- Job: the body of a C13 outlet in a power strip's steel face. It guides the plug and houses three spring contacts.
- Datum: outlet centre; y back from the face's front, in mm.
- Face: 1.5 thick plus paint. Opening 32.5 × 25, lower corners bevelled 7.4, upper ones R6.1. Openings repeat every 35.5 sideways.
- Plug: IEC 60320 C14, pins 2 × 4 at (±7, 2), earth at (0, −2). The standard's boss is 23 × 15.8 × 18.
- Contacts enter from behind. Leaves fill 5.6 × 4.8 round each pin from y 3.5. From y 18 to 23.7 a web joins them, 4.8 above the pin's axis (below it at x +7).
- A rear cap meets the shell at y 25.5. Its hooks, 8 wide, catch at y 20.2, top and bottom.
- Push 100 N, pull 50 N. A 12 mm finger must touch nothing live.
- 64,000 a year.

A plug pulls on the contacts, and they pull on this part. Flange, groove, boss and contact chambers are therefore one moulding in flame-retardant polyamide 6, with no front piece to come away.

The 35 x 27 mm flange takes the push. For the pull, two barbs overlap the back of the face by 0.5 mm. Each sits on the free front end of an arm 12 mm wide, 1.1 mm thick and 11.2 mm long, so pulling compresses the arm. Snapping in strains it by 1.5 x 1.1 x 0.5 / 11.2² = 0.7 %.

The boss grows with 0.5° draft from 22.7 x 15.5 mm at its front to 23 x 15.8 mm at its root. Slots of 2.4 x 4.6 mm lead the pins in. Behind them each contact has its own chamber, and the floor of a wider pocket at y 17.6 stops its web. Extra hollows even out the walls. Windows in the skirt receive the cap's hooks.

The part in FreeCAD (millimetres):

```python
"""Outlet shell. Flange, shell, floor and boss are one moulding, so nothing over the contacts can come away with a plug."""

import math

import FreeCAD as App
import Part
from FreeCAD import Vector

SHEET = 1.5
GRIP = SHEET + 0.3  # under a barb, with room for the paint
FLANGE_W, FLANGE_H, FLANGE_T = 35, 27, 2
SHELL_W, SHELL_H, SHELL_BEVEL, SHELL_R = 32.2, 24.6, 7.3, 6
CUTOUT_H = 25
GROOVE_W, GROOVE_H, GROOVE_BEVEL, GROOVE_R = 30.4, 22.4, 6.8, 5
BOSS_W, BOSS_H, BOSS_L, BOSS_BEVEL, BOSS_R = 22.7, 15.5, 18, 4.8, 3
SLOT_W, SLOT_H, PIN_X, PIN_Z = 2.4, 4.6, 7, 2
LEAD_IN, SLOT_LEAD_IN = 0.8, 0.3
WALL, BOSS_FACE, DRAFT = 1.6, 2, 0.5
BARB, BARB_W, ARM_Y, ARM_SLOT = 0.5, 12, 13, 1
POLES = [(-PIN_X, PIN_Z, 1), (PIN_X, PIN_Z, -1), (0, -PIN_Z, 1)]  # switched, unswitched, earth: x, z, the contact's web over or under the pin
FLOOR_BACK = BOSS_L - FLANGE_T + WALL
CAP_Y = 25.5
OUTLET_BACK, SKIRT, TOWER_W, TOWER_H = CAP_Y + WALL, 1.5, 23.2, 17
CHAMBER_W, CHAMBER_H, POCKET_Z, RIB = 6.2, 5.6, (-4.4, 5.1), 1
HOOK_W = 8
HOOK_Y = 20.2
CAP_PLAY = 0.2
HOOK_WINDOW = HOOK_Y + 0.1


def outline(corners, y, inset):
    """A closed wire at y, moved inward by inset; each corner of the convex outline is x, z, radius."""
    points = [Vector(x, y, z) for x, z, _ in corners]
    bends = []
    for i, p in enumerate(points):
        u = (points[i - 1] - p).normalize()
        v = (points[(i + 1) % len(points)] - p).normalize()
        half = u.getAngle(v) / 2
        inward = (u + v).normalize()
        radius = max(corners[i][2] - inset, 0)
        tip = p + inward * (inset / math.sin(half))
        reach = radius / math.tan(half)
        bends.append((tip + u * reach, tip + inward * (radius / math.sin(half) - radius), tip + v * reach))
    edges = []
    for i, (start, middle, end) in enumerate(bends):
        edges.append(Part.LineSegment(bends[i - 1][2], start).toShape())
        if corners[i][2] > 0:
            edges.append(Part.Arc(start, middle, end).toShape())
    return Part.Wire(edges)


def drafted(corners, y, length, draft):
    """A solid from y along the y axis that narrows toward its far end."""
    inset = abs(length) * math.tan(math.radians(draft))
    return Part.makeLoft([outline(corners, y, 0), outline(corners, y + length, inset)], True, True)


def rounded(w, h, radius, x=0, z=0):
    """The corners of a rounded rectangle about x, z."""
    return [
        (x - w / 2, z - h / 2, radius),
        (x + w / 2, z - h / 2, radius),
        (x + w / 2, z + h / 2, radius),
        (x - w / 2, z + h / 2, radius),
    ]


def keyed(w, h, bevel, radius):
    """The outline of a C13 coupler: round shoulders, and bevels on the earth's side."""
    return [
        (-w / 2, -h / 2 + bevel, 0),
        (-w / 2 + bevel, -h / 2, 0),
        (w / 2 - bevel, -h / 2, 0),
        (w / 2, -h / 2 + bevel, 0),
        (w / 2, h / 2, radius),
        (-w / 2, h / 2, radius),
    ]


def in_skirt():
    """The outline inside the outlet's skirt."""
    return keyed(SHELL_W - 2 * SKIRT, SHELL_H - 2 * SKIRT, SHELL_BEVEL - 0.6 * SKIRT, SHELL_R - SKIRT)


def front_face(shape):
    """The face nearest the viewer."""
    return min(shape.Faces, key=lambda f: f.CenterOfMass.y)


shell = drafted(rounded(FLANGE_W, FLANGE_H, 2), 0, -FLANGE_T, 3)
shell = shell.fuse(drafted(keyed(SHELL_W, SHELL_H, SHELL_BEVEL, SHELL_R), 0, OUTLET_BACK, DRAFT))

# barbs that snap behind the face
profile = [
    Vector(-BARB_W / 2, y, z)
    for y, z in [
        (GRIP, SHELL_H / 2 - 0.5),
        (9, SHELL_H / 2 - 0.5),
        (GRIP + 0.7, CUTOUT_H / 2 + BARB),
        (GRIP, CUTOUT_H / 2 + BARB),
    ]
]
barb = Part.Face(Part.makePolygon(profile + profile[:1])).extrude(Vector(BARB_W, 0, 0))
shell = shell.fuse(barb).fuse(barb.mirror(Vector(0, 0, 0), Vector(0, 0, 1)))

# slots that free an arm under each barb, and windows for the cap's hooks
arm = Part.makeBox(BARB_W, ARM_Y - GRIP, 2 * FLANGE_H, Vector(-BARB_W / 2, GRIP, -FLANGE_H))
arm_slots = Part.makeBox(
    BARB_W + 2 * ARM_SLOT, ARM_Y, 2 * FLANGE_H, Vector(-BARB_W / 2 - ARM_SLOT, 0, -FLANGE_H)
).cut(arm)
windows = Part.makeBox(
    HOOK_W + 2 * CAP_PLAY,
    HOOK_WINDOW - FLOOR_BACK,
    2 * FLANGE_H,
    Vector(-HOOK_W / 2 - CAP_PLAY, FLOOR_BACK, -FLANGE_H),
)
shell = shell.cut(arm_slots).cut(windows)

# room for the plug's shroud
shell = shell.cut(drafted(keyed(GROOVE_W, GROOVE_H, GROOVE_BEVEL, GROOVE_R), -FLANGE_T, BOSS_L, DRAFT))
front = front_face(shell)
rim = [e for w in front.Wires if not w.isSame(front.OuterWire) for e in w.Edges]
shell = shell.makeChamfer(LEAD_IN, rim)

# the boss, drawn at its wide end on the floor
flare = BOSS_L * math.tan(math.radians(DRAFT))
boss = drafted(
    keyed(
        BOSS_W + 2 * flare,
        BOSS_H + 2 * flare,
        BOSS_BEVEL + (2 - math.sqrt(2)) * flare,
        BOSS_R + flare,
    ),
    BOSS_L - FLANGE_T,
    -BOSS_L,
    DRAFT,
)
boss = boss.makeChamfer(LEAD_IN, front_face(boss).Edges)
shell = shell.fuse(boss)

# skirt and tower
shell = shell.cut(drafted(in_skirt(), OUTLET_BACK, FLOOR_BACK - OUTLET_BACK, DRAFT))
shell = shell.fuse(drafted(keyed(TOWER_W, TOWER_H, BOSS_BEVEL, 1.5), FLOOR_BACK, CAP_Y - FLOOR_BACK, DRAFT))

# chambers: one guides each pair of leaves; three more even out the walls
edge, rib, top = CHAMBER_W / 2, CHAMBER_H / 2 + RIB - PIN_Z, BOSS_H / 2 - WALL
corner = [
    (PIN_X - edge, -rib, 0.5),
    (PIN_X - edge, -top, 0.5),
    (PIN_X + edge + rib - top, -top, 0.5),
    (PIN_X + edge, -rib, 0.5),
]
chambers = [
    corner,
    [(-x, z, radius) for x, z, radius in corner],
    rounded(2 * edge, top - rib, 0.5, 0, (rib + top) / 2),
]
chambers += [rounded(CHAMBER_W, CHAMBER_H, 0.5, x, z) for x, z, _ in POLES]
for chamber in chambers:
    shell = shell.cut(drafted(chamber, CAP_Y, -(CAP_Y + FLANGE_T - BOSS_FACE), DRAFT))

# pockets for the channels: their floors take the plug's pull
for x, z, side in POLES:
    pocket = rounded(CHAMBER_W, POCKET_Z[1] - POCKET_Z[0], 0.5, x, z + side * sum(POCKET_Z) / 2)
    shell = shell.cut(drafted(pocket, CAP_Y, FLOOR_BACK - CAP_Y, DRAFT))

# slots for the pins
for x, z, _ in POLES:
    shell = shell.cut(
        Part.makeBox(SLOT_W, BOSS_FACE, SLOT_H, Vector(x - SLOT_W / 2, -FLANGE_T, z - SLOT_H / 2))
    )
shell = shell.removeSplitter()
slot_edges = []
for e in shell.Edges:
    a, b = e.Vertexes[0].Point, e.Vertexes[-1].Point
    in_front = abs(a.y + FLANGE_T) < 1e-4 and abs(b.y + FLANGE_T) < 1e-4
    along_axis = min(abs(a.x - b.x), abs(a.z - b.z)) < 1e-4
    if in_front and along_axis and e.Length < SLOT_H + 0.1:
        slot_edges.append(e)
shell = shell.makeChamfer(SLOT_LEAD_IN, slot_edges)

result = shell
Part.show(result)
```
